An outdoor cabinet cooler has a dry cabinet-air space above a wet outdoor bay. This part is the floor between them, and backs the joint of the two front covers. x runs from the middle, y back from the covers' face, z up from the underside; mm.

- Floor surface at z 375
- Case sides: inner faces x ±252.8; their front lips end at x ±234, outer face y 12
- Rear wall: front face y 96, from z 375 up
- Cover seals press at y 12: one from z 308 to 328, one from z 330 to 348
- Two cover standoffs, 7.1 shank, at x ±175, z 339.5
- Pipe grommets: hole 20 at (-225, 70.65), 10 at (-225, 27.35), 16 at (160, 70) and (228, 70)
- Two fan rails are fixed to its underside
- Outdoor damp below; no air may pass
- 2,000 a year

This is one sheet that must be both floor and sealing rail, so I fold it from 1.2 mm galvanised steel, laser cut, and powder coat it with the welded case.

The front edge turns down 67 mm, to z 308. That puts flat metal behind the full width of both cover seals; a shorter flange would leave the lower seal's edge hanging. The flange lies in the plane of the side lips and stops 0.3 mm short of each, so the joints can be butt-welded and ground.

The other three edges turn up 18 mm, which gives the spot welds a lap on the sides and on the rear wall. They also lie on the upper side, where the seams can be reached for sealing.

The four pipe holes are cut to the grommets' grooves, and the two standoff holes go through the front flange.

The model, in FreeCAD:

```python
"""Shelf. Floor of the cabinet-air side; its front flange is the rail behind the covers' seam."""

from math import radians, sin, sqrt
import FreeCAD as App
import Part
from FreeCAD import Vector

SHEET = 1.2  # every bend has an inside radius of one thickness
WELD_GAP = 0.3
WELD_FLANGE = 18
COVER_STANDOFF_D = 7.1
WIDTH = 508
HALF = WIDTH / 2
INNER = HALF - SHEET
FRONT = 12
LIP = 20
OPENING = HALF - LIP
LIP_SPAN = (WELD_GAP - OPENING, OPENING - WELD_GAP)
END_SCREW_XS = (-175, 175)
SEAM_SCREW_Z = 339.5
SHELF_Z, SHELF_BACK, SEAM_RAIL = 375, 96, 67
GROMMET_WALL = 2
TUBE_PITCH = 25
ROW_PITCH = TUBE_PITCH * sin(radians(60))
HEADER_X = -225
HEADER_D = 16
EVAP_Y, EVAP_ROWS = 49, 3
DRAIN = (160, 70)
DRAIN_D = 12
OVERFLOW = (228, DRAIN[1])
TAIL_D = 6
SUCTION_RISER = (HEADER_X, EVAP_Y + (EVAP_ROWS - 1) / 2 * ROW_PITCH)
TAIL_RISER = (HEADER_X, EVAP_Y - (EVAP_ROWS - 1) / 2 * ROW_PITCH)


def flange(z, edge, where, length, span, t=SHEET):
    """A square bend and its leg at an edge (left, right, low, high) of a level sheet with its underside at z.
    where: the leg's outer face; length: outside, negative downward."""
    way, along = Vector(1, 0, 0), Vector(0, 1, 0)
    if edge in ("low", "high"):
        way, along = along, way
    out = way * (1 if edge in ("right", "high") else -1)
    rise = Vector(0, 0, 1 if length > 0 else -1)
    centre = way * where + along * span[0] + Vector(0, 0, z + t / 2) + rise * (1.5 * t) - out * (2 * t)

    def at(a, b):
        return centre + out * a + rise * b

    tip = abs(length) - 2 * t
    mid = sqrt(0.5)
    profile = Part.Wire([
        Part.Arc(at(0, -2 * t), at(2 * t * mid, -2 * t * mid), at(2 * t, 0)).toShape(),
        Part.makeLine(at(2 * t, 0), at(2 * t, tip)),
        Part.makeLine(at(2 * t, tip), at(t, tip)),
        Part.makeLine(at(t, tip), at(t, 0)),
        Part.Arc(at(t, 0), at(t * mid, -t * mid), at(0, -t)).toShape(),
        Part.makeLine(at(0, -t), at(0, -2 * t)),
    ])
    return Part.Face(profile).extrude(along * (span[1] - span[0]))


bottom = SHELF_Z - SHEET
flat_u = (-INNER + 2 * SHEET, INNER - 2 * SHEET)
flat_v = (FRONT + 2 * SHEET, SHELF_BACK - 2 * SHEET)
sheet = Part.makeBox(flat_u[1] - flat_u[0], flat_v[1] - flat_v[0], SHEET, Vector(flat_u[0], flat_v[0], bottom))
part = sheet.multiFuse([
    flange(bottom, "left", -INNER, WELD_FLANGE, flat_v),
    flange(bottom, "right", INNER, WELD_FLANGE, flat_v),
    flange(bottom, "low", FRONT, -SEAM_RAIL, LIP_SPAN),
    flange(bottom, "high", SHELF_BACK, WELD_FLANGE, flat_u),
]).removeSplitter()

holes = [
    Part.makeCylinder(COVER_STANDOFF_D / 2, SHEET, Vector(x, FRONT, SEAM_SCREW_Z), Vector(0, 1, 0))
    for x in END_SCREW_XS
]
for (x, y), d in ((SUCTION_RISER, HEADER_D), (TAIL_RISER, TAIL_D), (DRAIN, DRAIN_D), (OVERFLOW, DRAIN_D)):
    holes.append(Part.makeCylinder(d / 2 + GROMMET_WALL, SHEET, Vector(x, y, bottom)))

result = part.cut(holes)
Part.show(result)
```
